- A raised button on the crown of a toy robot, and its highest point.
- Datum: middle of the head; x towards this stud, z up. The stud's axis is upright at x 33.
- It sits on a trim band whose surface there is a flattened ball, half-axes 62.4 mm across and 51.6 mm up, so z 43.8 on the axis. This raised seat runs from x 24 to 46 and is 21 mm wide.
- Below it, 3.1 mm holes run through the band and the helmet, whose inner face is at z 37.5. The stud must keep the two in line.
- Worst load: the robot stood on its head, 13 N.
- Children handle it, so no sharp edges.
- 100,000 a year.

A solid button 12 mm across would sink as it cooled, so this is a cap with walls of 1.6 mm, moulded in ABS and painted silver. Under 13 N its ring of wall, some 50 mm² in section, hardly notices.

The open underside is cut to the curve of the band, so the rim follows it all round, 0.08 mm clear, and cement fills the gap. From the roof a central peg runs down to z 37, through both holes. It is 2.9 mm across at the tip and widens upwards, so it enters easily and centres in the band, and the same taper frees it from the mould. A solid peg would be 3.2 mm thick where it meets a roof of only 1.5 mm, and the silver top would show a sink mark over it. So the peg is a cross of two ribs within that tapered outline, 0.9 mm thick at the roof and 0.6 mm at the tip.

The top stands about 7 mm over the seat on the axis and falls 20° outwards, in sympathy with the helmet's side. Its edge is rounded by 1.2 mm for small hands. Everything is drawn along z, so a plain two-part mould makes it.

The part in FreeCAD (millimetres):

```python
"""Tall stud."""

from math import radians, tan
import FreeCAD as App
import Part
from FreeCAD import Vector

THIN = 1.6
DRAFT = 1.0
CEMENT = 0.08  # gap between cemented curved faces
PEG_D = 3.0
PEG_RIB = 0.9  # 60% of the roof's thickness, against a sink mark in the top
HELMET_R = 58
HELMET_H = 48
BAND_PAD_T = 4
STUD_X = 33
STUD_D = 12
TALL_STUD = 51
STUD_SLOPE = 20


def post(at, d, start, end, draft=0.6):
    """A pin or bore, d across at start, that narrows toward end (or widens, with a negative draft)."""
    height = end - start
    return Part.makeCone(d / 2, d / 2 - height * tan(radians(draft)), height, Vector(at[0], at[1], start))


def squashed(solid):
    """The helmet is lower than it is deep."""
    matrix = App.Matrix()
    matrix.scale(1, 1, HELMET_H / HELMET_R)
    return solid.transformGeometry(matrix)


def ball(inset):
    """The helmet's crown, with its seam on the side away from the stud."""
    sphere = Part.makeSphere(HELMET_R - inset * 1.1)
    return squashed(sphere.rotated(Vector(0, 0, 0), Vector(0, 0, 1), 180))


def slope(z):
    """The room above the sloping top, which is at height z on the stud's axis."""
    box = Part.makeBox(40, 20, 20, Vector(STUD_X - 20, -10, z))
    return box.rotated(Vector(STUD_X, 0, z), Vector(0, 1, 0), STUD_SLOPE)


def rib(u, v, start, end, draft=0.6):
    """A rib of half sizes u and v at start, that narrows down to end."""
    run = (start - end) * tan(radians(draft))
    wedge = Part.makeWedge(STUD_X - u + run, end, -v + run, -v, STUD_X - u,
                           STUD_X + u - run, start, v - run, v, STUD_X + u)
    return wedge.rotated(Vector(0, 0, 0), Vector(1, 0, 0), 90)


top = TALL_STUD

at = (STUD_X, 0)
cap = post(at, STUD_D, 36, 58, DRAFT).cut(slope(top))
cap = cap.makeFillet(1.2, [e for e in cap.Edges if e.BoundBox.ZMin > 40])
cap = cap.cut(post(at, STUD_D - 2 * THIN, 36, 56, DRAFT).cut(slope(top - THIN)))
cap = cap.cut(ball(-BAND_PAD_T - CEMENT))

# two crossed ribs, trimmed to the peg's outline, whose seam lies between them
peg = post(at, PEG_D - 0.1, 37, top - 1, -0.6)
peg = peg.rotated(Vector(STUD_X, 0, 0), Vector(0, 0, 1), 45)
ribs = rib(2, PEG_RIB / 2, top - 0.5, 36).fuse(rib(PEG_RIB / 2, 2, top - 0.5, 36)).removeSplitter()
cap = cap.fuse(ribs.common(peg))

result = cap
Part.show(result)
```
